The wrist of a take-out robot hangs under an air cylinder. I need the block between the cylinder and the two side plates that hold the wrist's pivot.

Datum: the middle of the cylinder's lower face, z up. That face is 54 x 54. Four M5 screws at x ±19, y ±19 come up from below, through block and cylinder; they are 120 long and end in a 12 mm deep thread directly above the cylinder. The cylinder is 95 long. The 12 mm piston rod passes down the middle. When it draws in, the M8 lock nut on its end, 13 mm across flats, comes up into the block too.

The side plates lie against x ±27. The pivot runs along x at y -29.5, z -157. They must hold the pivot's bearings in line, and come off for service.

The cylinder pushes with 630 N, and the tool's weight adds up to 270 N when the arm brakes. Keep the block within 35 mm of height. 500 a year.

The block carries the cylinder's thrust into two plates and keeps them parallel. It matches the cylinder at 54 x 54 and is 25 mm high, which gives each side face room for two screws and two dowels.

The dowels do the locating and take the load. 900 N over four of them is 225 N each. The pivot lies 29.5 mm off the cylinder's axis, so the same load also tilts the plates with 26.6 N m, half on each; across the 23 mm between a plate's two pins that is another 577 N a pin. Added at their angle, the worse 6 mm pin carries about 770 N and bears on 10 mm of its hole with about 13 MPa, which is still little for aluminium. The M5 screws only clamp. Screws and dowels sit on opposite diagonals, so both pairs are spread as far as the face allows while missing the long screws.

Those long screws are sunk 10 mm from below. That leaves 15 mm of block under their heads, so they have 110 mm to the cylinder's far end and 10 mm left for the thread. A 20 mm hole lets the rod pass with 4 mm all round, and its lock nut, 15 mm over the corners, with 2.5 mm.

Aluminium flat bar is sawn, and both sides are faced on the mill, because they set the plates' alignment.

The part in CadQuery (millimetres):

```python
"""Wrist head."""

import cadquery as cq

BOTH = (-1, 1)
THREADS = {3: (0.5, 3.4, 5.5, 6.5, 2.5), 4: (0.7, 4.5, 7, 8, 3), 5: (0.8, 5.5, 8.5, 9.5, 4), 6: (1, 6.6, 10, 11, 5), 8: (1.25, 9, 13, 15, 6),
           10: (1.5, 11, 16, 18, 8), 12: (1.75, 13.5, 18, 20, 10), 20: (2.5, 22, 30, 33, 17)}
LEAD_IN = 0.5
DOWEL = 6
CYLINDER_W = 54
CYLINDER_PITCH = 38
HEAD_T = 25
HEAD_SCREW_SUNK = 10
WRIST_CHEEK_SCREWS, WRIST_CHEEK_DOWELS = [[(i * j * 9.5, j * 6.5 - HEAD_T / 2) for j in BOTH] for i in BOTH]


def tap_drill(m):
    return round(m - THREADS[m][0] + 0.01, 1)


head = (
    cq.Workplane("XY")
    .rect(CYLINDER_W, CYLINDER_W)
    .circle(20 / 2)
    .extrude(-HEAD_T)
    .faces("<Z")
    .workplane(origin=(0, 0, 0))
    .rarray(CYLINDER_PITCH, CYLINDER_PITCH, 2, 2)
    .cboreHole(THREADS[5][1], THREADS[5][3], HEAD_SCREW_SUNK)
)

for side in BOTH:
    cheek = cq.Workplane(cq.Plane(origin=(side * CYLINDER_W / 2, 0, 0), xDir=(0, side, 0), normal=(side, 0, 0)))
    head = (
        head.copyWorkplane(cheek)
        .pushPoints([(side * y, z) for y, z in WRIST_CHEEK_SCREWS])
        .cboreHole(tap_drill(5), 5, 9.5, depth=9.5 + 3 * THREADS[5][0])
    )
    # Holes with a lead-in.
    head = (
        head.copyWorkplane(cheek)
        .pushPoints([(side * y, z) for y, z in WRIST_CHEEK_DOWELS])
        .cskHole(DOWEL, DOWEL + 2 * LEAD_IN, 90, depth=12)
    )

result = head
```
